A small cabinet door hangs at the front of a machine frame. This member closes the frame under the door and holds the door's lower hinge pin.

Datum: right face of the left post, front plane of the frame, lower ends of the posts.

- Joins two upright posts, each 40 mm square, with 480 mm clear between them.
- Skin on its front; a flat foot plate under its right end, from 312 mm on.
- A floor sheet rests on it from 20 mm behind the front plane, its underside 40 mm up. Take 150 N spread along it.
- Hinge pin: 5 mm diameter, 50 mm long, upright, 416 mm from the left post and 6 mm behind the front plane. It stands from the datum level to 10 mm above the floor's underside and must not turn or work loose.
- The door pushes the pin sideways with up to 10 N.
- Indoors, with resin drips.
- 120 a year.

The space is 480 mm long and 40 mm high between 40 mm posts, so I take square tube of 40 x 40 x 2 mm in S235, sawn square at both ends and welded in. It is flush with the posts at front, back and below.

Strength is no issue. With 150 N spread along it, the sill sags 5·150·480³/(384·210 000·69 000) = 0.015 mm.

The pin decides the one feature. A 2 mm wall alone would hold it poorly, so the hole goes straight through the top and bottom walls. That gives the pin two seats, their outer faces 40 mm apart, and the door's sideways push becomes a small couple between them. Both are reamed to 4.98 mm for a press fit on the 5 mm pin.

The hole's centre is 6 mm behind the front face, so its edge clears the inside of the tube's 2 mm front wall by 1.5 mm.

CAD program (build123d, mm):

```python
"""Door sill. The origin is the tube's middle: 240 mm right of the left post, 20 mm behind the frame's front plane and 20 mm above the posts' lower ends; x runs right, y back and z up."""

from math import radians, tan
from build123d import *

RIGHT = (1, 0, 0)
BACK = (0, 1, 0)
UP = (0, 0, 1)
CUT = Mode.SUBTRACT
TUBE = 40
TUBE_WALL = 2
TUBE_R = 4
WIDTH = 1450
TABLE_W = 930
BAY_SILL_L = WIDTH - TABLE_W - TUBE
BAY_SILL_X = TABLE_W + BAY_SILL_L / 2
NARROW_DOOR = (1066, 1356)
PIVOT = (NARROW_DOOR[1] - 10, 6)


def at(point=(0, 0, 0), z=UP, x=None):
    """The place at point whose own z and x run the ways given."""
    return Location(Plane(point, x or (BACK if abs(Vector(z).X) > 0.99 else RIGHT), z))


def span(size, centre=0):
    return (centre - size / 2, centre + size / 2)


def rounded(w, h, r, centres=((0, 0),)):
    with BuildSketch() as sketch:
        with Locations(*[c[:2] for c in centres]):
            RectangleRounded(w, h, r)
    return sketch.sketch


def prism(sketch, axis, limits, mode=Mode.ADD):
    """Extrudes a sketch along an axis; it is drawn in (y, z), (x, z) or (x, y)."""
    plane, way = {"x": (Plane.YZ, RIGHT), "y": (Plane.XZ, BACK), "z": (Plane.XY, UP)}[axis]
    extrude(Pos(Vector(way) * min(limits)) * (plane * sketch), abs(limits[1] - limits[0]), dir=way, mode=mode)


def drill(d, points, depth, face=UP, blind=False):
    """Holes into the face that looks the way given; blind ones end in the drill's point."""
    with Locations(*[at(p, face) for p in points]):
        Cylinder(d / 2, depth, align=(Align.CENTER, Align.CENTER, Align.MAX), mode=CUT)
        if blind:
            with Locations((0, 0, -depth)):
                Cone(0, d / 2, d / 2 / tan(radians(70)), align=(Align.CENTER, Align.CENTER, Align.MAX), mode=CUT)


def tube(axis, length, h=TUBE, wall=TUBE_WALL):
    prism(rounded(TUBE, h, TUBE_R), axis, span(length))
    prism(rounded(TUBE - 2 * wall, h - 2 * wall, TUBE_R - wall), axis, span(length), CUT)


with BuildPart() as sill:
    tube("x", BAY_SILL_L)
    drill(4.98, [(PIVOT[0] - BAY_SILL_X, PIVOT[1] - TUBE / 2, TUBE / 2)], TUBE)

result = sill.part
```
